To steer, a pool cleaner swings this shaft so that its outer end drives one or the other of two gear rings in a wheel. Distances run outward from the swing centre.

- Inner end: hexagon socket, 10.3 mm across flats at the centre, mouth at 5 mm, floor 4.6 mm behind the centre. It must pass torque while the shaft swings 1.9°.
- Bearing: centred at 124.2 mm, 12.24 mm bore, 7 mm wide, moves 4.2 mm sideways.
- Wheel: rings start at 133 mm, closing plate at 156.2 mm. Outer ring 152 teeth inward, inner ring 118 outward, module 1, 20°; ratio to the outer ring 12.7. Just over 15 mm is free between their tips.
- 0.67 N m at stall, 118 N on the teeth; 150 rpm.
- Pool water, grit.
- The shaft may float endways by 1 mm.
- 20,000 a year.

A ratio of 12.7 to the 152-tooth ring means 12 teeth, so the pinion is small enough to be moulded with the shaft. PBT-GF30 is stiff and takes up little water.

The inner end is a hexagon, 10 mm across flats, cut from an 11.8 mm ball. It drives like a key yet can tilt. Behind it the neck narrows to 8.8 mm to clear the socket's mouth. The body is 12 mm for the bearing.

The pinion is 18 mm long, 13.3 mm of it inside the wheel.

A nose beyond the pinion stops 0.4 mm short of the wheel's plate, and the ball end 0.4 mm short of the socket floor, so no clips are needed.

Holes core both ends. Between them, pockets from two sides leave a 2.5 mm web with zigzag ribs, because a solid 12 mm bar would sink and bend as it cools. The outermost pocket is the weakest section: at stall, 15 N at the ball × 108 mm bends it to about 40 MPa.

CAD program (CadQuery, mm):

```python
"""Left shaft. The middle of its hexagon ball is at z = 0."""

import math
import cadquery as cq

DRAFT = 0.75
FINE_DRAFT = 0.6  # teeth, bores and guides
FINE = math.tan(math.radians(FINE_DRAFT))
PINION_TEETH = 12
SHIFT = 0.3  # pinions and outer ring plus, inner ring minus
ADDENDUM, DEDENDUM = 1.05, 1.25  # with all play taken up, every mesh keeps a contact ratio over 1.15
FLANK_PLAY = -0.04  # taken off each flank: this pinion's flanks are 0.04 fuller at its inner end, and thin outward by their draft
HALF_SHAFT_D = 12
HEX = 10
PINION_X, PINION_LENGTH, PINION_NOSE = 106.3, 18, 9.5
BALL_X = 22
BALL_R = 5.9
BALL_END = -4.2
BALL_NECK = 10


def polar(r, degrees):
    return r * math.cos(math.radians(degrees)), r * math.sin(math.radians(degrees))


def drafted_disc(r, z0, z1, angle=DRAFT):
    """A disc at z0, drawn to z1 with draft: it is smaller there."""
    height = abs(z1 - z0)
    end_r = r - height * math.tan(math.radians(angle))
    direction = cq.Vector(0, 0, math.copysign(1, z1 - z0))
    return cq.Workplane(obj=cq.Solid.makeCone(r, end_r, height, cq.Vector(0, 0, z0), direction))


def teeth(count, z, thin, shift=0):
    """The outline at z of a module 1 gear with a tooth on +x."""
    pitch_r, angle = count / 2, math.radians(20)
    base = pitch_r * math.cos(angle)
    tip, root = pitch_r + shift + ADDENDUM - thin, pitch_r + shift - DEDENDUM - thin

    def involute(r):
        pressure = math.acos(min(base / r, 1))
        return math.tan(pressure) - pressure

    def flank(r):
        return math.degrees((math.pi / 2 + 2 * shift * math.tan(angle)) / count + involute(pitch_r) - involute(r) - thin / base)

    middle = (2 * root + 3 * tip) / 5
    outline = cq.Workplane("XY", origin=(0, 0, z))
    for k in range(count):
        at = 360 * k / count
        rise, fall = ([polar(r, at + side * flank(r)) for r in (root, middle, tip)] for side in (-1, 1))
        outline = outline.lineTo(*rise[0]) if k else outline.moveTo(*rise[0])
        outline = outline.threePointArc(rise[1], rise[2]).lineTo(*fall[2]).threePointArc(fall[1], fall[0])
    return outline.close().val()


def drafted_teeth(count, z0, z1, thin=FLANK_PLAY, shift=0):
    """Teeth that are full at z0 and thinner by their draft at z1."""
    ends = [teeth(count, z, thin + abs(z - z0) * FINE, shift) for z in (z0, z1)]
    return cq.Workplane(obj=cq.Solid.makeLoft(ends, True))


def shaft_pockets(z0, z1, count):
    """Pockets from one side, which leave zigzag ribs on a middle web."""
    step, pockets = (z1 - z0) / count, []
    web, outside, draft = 1.25, 7, 2
    grow = (outside - web) * math.tan(math.radians(draft))  # wider at the outside than at the web
    x = 3.3 + grow
    for k in range(count):
        z, slant = z0 + k * step, 2 * (-1) ** k
        first, last = slant * (k > 0) / 3.3, slant * (k < count - 1) / 3.3
        low = z + 1.1 - grow * math.hypot(1, first)
        high = z + step - 1.1 + grow * math.hypot(1, last)
        pockets.append(
            cq.Workplane("XZ", origin=(0, outside, 0))
            .polyline([(-x, low - first * x), (x, low + first * x), (x, high - last * x), (-x, high + last * x)])
            .close()
            .extrude(outside - web, taper=draft)
        )
    return pockets


length, neck = PINION_X + BALL_X, BALL_NECK
pinion_end = length + PINION_LENGTH
end = pinion_end + PINION_NOSE

ball = cq.Workplane("XY").sphere(BALL_R).intersect(
    cq.Workplane("XY", origin=(0, 0, BALL_END)).polygon(6, 2 * HEX / math.sqrt(3)).extrude(2 * BALL_R)
)
rod = (
    cq.Workplane("XZ")
    .polyline([(0, 0), (4.4, 0), (4.4, neck - 2), (HALF_SHAFT_D / 2, neck), (HALF_SHAFT_D / 2, length), (0, length)])
    .close()
    .revolve(360, (0, 0, 0), (0, 1, 0))
)

# A half-shaft's pinion and the nose that stops at the wheel's plate
pinion = drafted_teeth(PINION_TEETH, length, pinion_end, shift=SHIFT).union(drafted_disc(4.2, pinion_end, end))

shaft = (
    ball.union(rod)
    .union(pinion)
    .cut(drafted_disc(2.6, end, length - 18, FINE_DRAFT))
    .cut(drafted_disc(2, BALL_END, BALL_NECK, FINE_DRAFT))
)
for pocket in shaft_pockets(neck + 1.5, length - 19.5, 9):
    shaft = shaft.cut(pocket).cut(pocket.mirror("XZ"))

result = shaft
```
